The deck is the top frame of a rover's body: it ties the uprights together and seats a sealed lid. Four a year.

Datum: axle x = 0, middle y = 0, top face z = 0.
- Skin inside: x -158.5 to 258.5, y ±226.5, corners bevelled about 42; its M3 screws enter sideways at z = -9: on the ends at y ±25, ±75, ±125 and ±175, on the sides at x = -80 and from -100 to 200 at 50 pitch, and on each bevel 18 either way from its middle.
- Uprights end at z = -15, with M4 threads at (-154.5, ±12), (254.5, ±62 and ±95), (±30, ±222.5).
- Lid: 28 M4 screws, x -112 to 193.5 at 23.5 pitch, y ±194. Its gasket's inner edge is x -135 to 217, y ±185.
- Clamp studs M5 at (-149, ±138).
- Nine cable glands, 6 mm of M8x1 thread, at x = 236, y = -195, -177.5, -105, -87.5, -52.5, -17.5, 17.5, 90, 107.5.
- A tray 153 x 350 passes through.
- Lid load 100 N; dust must stay out; keep it light.

The uprights and the skin fix a frame 15 mm high. Solid, it would be heavy, so I mill it from 6061 plate and pocket it from below to 6 mm, which is also the glands' thread length. The top stays one flat face for the gasket.

Full height remains mainly where a screw needs it. An 8 mm rim takes the skin's screws and those into the uprights. Two bars, 10 mm wide, run under the lid's screws, and bosses stand under the clamp studs. The lid threads are 7.5 mm deep and their drill reaches about 10, so they would break through a 6 mm plate; in the bars they end blind and let no dust in. A third boss surrounds the gland at y = -195.

The hatch runs from x = -132 to 214 and y = ±182. It passes the tray with 7 mm on each side and ends 3 mm inside the gasket. All pocketing is done from one side on a vacuum table, and a jig places the threads.

The part in CadQuery (millimetres):

```python
"""Deck. Here z counts from the ground: the top face, z = 0 in the brief, lies at z = 450."""

import math
import cadquery as cq

CLEAR = {3: 3.4, 4: 4.5, 5: 5.5, 6: 6.6, 8: 9}
PITCH = {3: 0.5, 4: 0.7, 5: 0.8, 6: 1, 8: 1.25}
SIDES = (-1, 1)


def grid(xs, ys):
    return [(x, y) for x in xs for y in ys]


OUTER_X, INNER_X, HALF_W, BEVEL = -160, 260, 228, 42
DECK_Z = 450
SKIN = 1.52
SKIN_BEND = 3
RIM_W = 8
RIM_H = 15
DECK_T = 6
UNDER_Z = DECK_Z - RIM_H
HIGH_ROW = 441
ROW_PITCH = 50
END_ROW = [ROW_PITCH * (k + 0.5) for k in range(4)]
SIDE_ROW = [ROW_PITCH * k for k in range(-2, 5)]
BEVEL_ROW, CORNER_SCREW_X = (-18, 18), -80
POST_X, BULKHEAD_X = OUTER_X + SKIN + RIM_W / 2, INNER_X - SKIN - RIM_W / 2
SIDE_Y = HALF_W - SKIN - RIM_W / 2
POST_TIES = (-12, 12)
BULKHEAD_TIES = (-95, -62, 62, 95)
SIDE_TIES_HIGH = (-30, 30)
SKIN_TAP_DEPTH = 5.3
BOSS_D = 14
HATCH_X0, HATCH_X1, HATCH_HALF, HATCH_BEVEL = -132, 214, 182, 14
LID_PITCH = 23.5
LID_SCREW_Y = 194
LID_SCREWS = grid([-112 + LID_PITCH * k for k in range(14)], (-LID_SCREW_Y, LID_SCREW_Y))
LID_BAR_W = 10
LID_TAP_DEPTH = 7.5
KNOB_TAP_DEPTH = 9.5
KNOBS = grid((-149,), (-138, 138))
LEAD_PITCH = 35
DECK_GLAND_X = 236
LEAD_HOLE = 8
BLUE_LEADS, YELLOW_LEADS, BLACK_LEADS = [LEAD_PITCH * k for k in range(-2, 3)], (-125, 125), (-160, 160)
SHORT_TAILS = (BLUE_LEADS[0], YELLOW_LEADS[1], BLACK_LEADS[0])  # the glands of these leads lie one pitch aside, those of the others one and a half


def bevelled(x0, x1, half, bevel, grow=0.0):
    """A rectangle with four bevelled corners, grown or shrunk all round."""
    x0, x1, half, bevel = x0 - grow, x1 + grow, half + grow, bevel + grow * (2 - math.sqrt(2))
    upper = [(x1, half - bevel), (x1 - bevel, half), (x0 + bevel, half), (x0, half - bevel)]
    points = upper + [(x, -y) for x, y in upper[::-1]]
    return cq.Workplane("XY", origin=(0, 0, UNDER_Z)).polyline(points).close()


def on(points, z=0.0):
    return [cq.Location((x, y, z)) for x, y in points]


def holes(points, d):
    """Holes right through the deck and its rim."""
    return cq.Workplane("XY", origin=(0, 0, DECK_Z)).pushPoints(points).circle(d / 2).extrude(-RIM_H)


def blind_holes(places, d, depth):
    """Tapped holes: the thread at its major diameter, then the tap drill and its point."""
    core = d - PITCH[d]
    end = -depth - 2 * PITCH[d]
    section = [(0, 0), (d / 2, 0), (d / 2, -depth), (core / 2, -depth), (core / 2, end), (0, end - 0.3 * core)]
    shape = cq.Workplane("XZ").polyline(section).close().revolve(360, (0, 0, 0), (0, 1, 0)).val()
    return cq.Workplane(obj=cq.Compound.makeCompound([shape.moved(p) for p in places]))


def facing(origin, normal):
    """A place on an upright face: z along the normal, y up."""
    return cq.Location(cq.Plane(origin, cq.Vector(0, 0, 1).cross(cq.Vector(*normal)), normal))


def wall(name, along, z, side=1):
    """A place on the outside of the skin. along: y on the ends, x on the sides, from the middle on the bevels."""
    if name in ("outer", "inner"):
        return facing((OUTER_X, along, z), (-1, 0, 0)) if name == "outer" else facing((INNER_X, along, z), (1, 0, 0))
    if name == "side":
        return facing((along, side * HALF_W, z), (0, side, 0))
    x, way = (OUTER_X + BEVEL / 2, -1) if name == "outer bevel" else (INNER_X - BEVEL / 2, 1)
    return facing((x, side * (HALF_W - BEVEL / 2), z), (way, side, 0)) * cq.Location((along, 0, 0))


def row(z, side):
    """The skin screws of one half at that height."""
    places = [wall(name, side * y, z) for name in ("outer", "inner") for y in END_ROW]
    places += [wall(name, t, z, side) for name in ("outer bevel", "inner bevel") for t in BEVEL_ROW]
    return places + [wall("side", x, z, side) for x in [*SIDE_ROW, CORNER_SCREW_X]]


def frame_taps(z):
    """The tapped holes behind a row of skin screws."""
    return [p * cq.Location((0, 0, -SKIN)) for side in SIDES for p in row(z, side)]


def ties(side_xs):
    """Where the floor or the deck is screwed to the uprights."""
    return grid((POST_X,), POST_TIES) + grid((BULKHEAD_X,), BULKHEAD_TIES) + grid(side_xs, (-SIDE_Y, SIDE_Y))


LEADS = [*BLUE_LEADS, *YELLOW_LEADS, *BLACK_LEADS]
LEAD_HOLES = {y: (DECK_GLAND_X, y - LEAD_PITCH * (1 if y in SHORT_TAILS else 1.5)) for y in LEADS}

bosses = (
    cq.Workplane("XY", origin=(0, 0, UNDER_Z))
    .pushPoints([*KNOBS, LEAD_HOLES[BLACK_LEADS[0]]])
    .circle(BOSS_D / 2)
    .extrude(RIM_H - DECK_T)
)
room = (
    bevelled(OUTER_X, INNER_X, HALF_W, BEVEL, -SKIN - RIM_W)
    .extrude(RIM_H - DECK_T)
    .cut(bosses)
    .edges("|Z")
    .fillet(6.5)
)

# bars for the lid's screws
first, last = LID_SCREWS[0][0], LID_SCREWS[-1][0]
bars = (
    cq.Workplane("XY", origin=(0, 0, UNDER_Z))
    .pushPoints(grid(((first + last) / 2,), (-LID_SCREW_Y, LID_SCREW_Y)))
    .slot2D(last - first + LID_BAR_W, LID_BAR_W)
    .extrude(RIM_H)
)
hatch = bevelled(HATCH_X0, HATCH_X1, HATCH_HALF, HATCH_BEVEL).extrude(RIM_H).edges("|Z").fillet(8)

deck = (
    bevelled(OUTER_X, INNER_X, HALF_W, BEVEL, -SKIN)
    .extrude(RIM_H)
    .edges("|Z")
    .fillet(SKIN_BEND)
    .cut(room)
    .union(bars)
    .cut(hatch)
    .cut(holes(ties(SIDE_TIES_HIGH), CLEAR[4]))
    .cut(blind_holes(on(LID_SCREWS, DECK_Z), 4, LID_TAP_DEPTH))
    .cut(blind_holes(on(KNOBS, DECK_Z), 5, KNOB_TAP_DEPTH))
    .cut(holes(list(LEAD_HOLES.values()), LEAD_HOLE))
    .cut(blind_holes(frame_taps(HIGH_ROW), 3, SKIN_TAP_DEPTH))
)

result = deck
```
